Hot, airy oil returns to a sprayer's hydraulic tank at up to 170 L/min, and must not go straight to the pumps' suction tubes. The welded steel tank is 730 mm long, 550 wide and 347 high inside, and is filled to about 285 mm. Measured from its front wall and inner side wall, the return enters 155 mm back and 445 across; the suction tubes stand 95 mm across, at 315, 545 and 645 back. A 200 mm cleaning hole in the lid is centred 575 back and 385 across. This part steers the oil. The tank surges on rough ground, and 25 a year are built.

The oil needs a long, slow way round, so I put an upright wall lengthwise between return and suction. It is laser-cut from 3 mm S235 and welded to the floor and the front wall, which also hold it against surge.

It is 575 mm long. From the return the oil runs 420 mm back before it can turn round the free end. The gap there is 155 mm, and with 285 mm of oil it has 0.044 m²; 170 L/min passes at about 0.06 m/s, slow enough for air to rise on the way. The rearmost suction tube stands behind that end and gets the least benefit.

At 295 mm high the wall ends 10 mm above the oil and leaves the air space open. Its free end is level with the middle of the cleaning hole, so a hand reaches both sides. The upper free corner is rounded by 20 mm.

The model, in CadQuery:

```python
"""Oil baffle.

x = 0 is the middle of its thickness, which stands 225 from the tank's inner side wall. y runs to the rear from the middle
of the tank's length, 365 behind the inside of the front wall. The tank's floor lies at z = 325.
"""

import cadquery as cq

BOX_T = 3
OIL_L = 740
OIL_Y = 1010
OIL_Z = (320, 672)
OIL_T = 5
OIL_BAFFLE = (600, 1220, 620)

OIL_FLOOR = OIL_Z[0] + OIL_T

_, rear, top = OIL_BAFFLE
baffle = (
    cq.Workplane("YZ")
    .polyline([(OIL_T - OIL_L / 2, OIL_FLOOR), (rear - OIL_Y, OIL_FLOOR), (rear - OIL_Y, top), (OIL_T - OIL_L / 2, top)])
    .close()
    .extrude(BOX_T / 2, both=True)
    .edges("|X").edges(">Y").edges(">Z")
    .fillet(20)
)

result = baffle
```
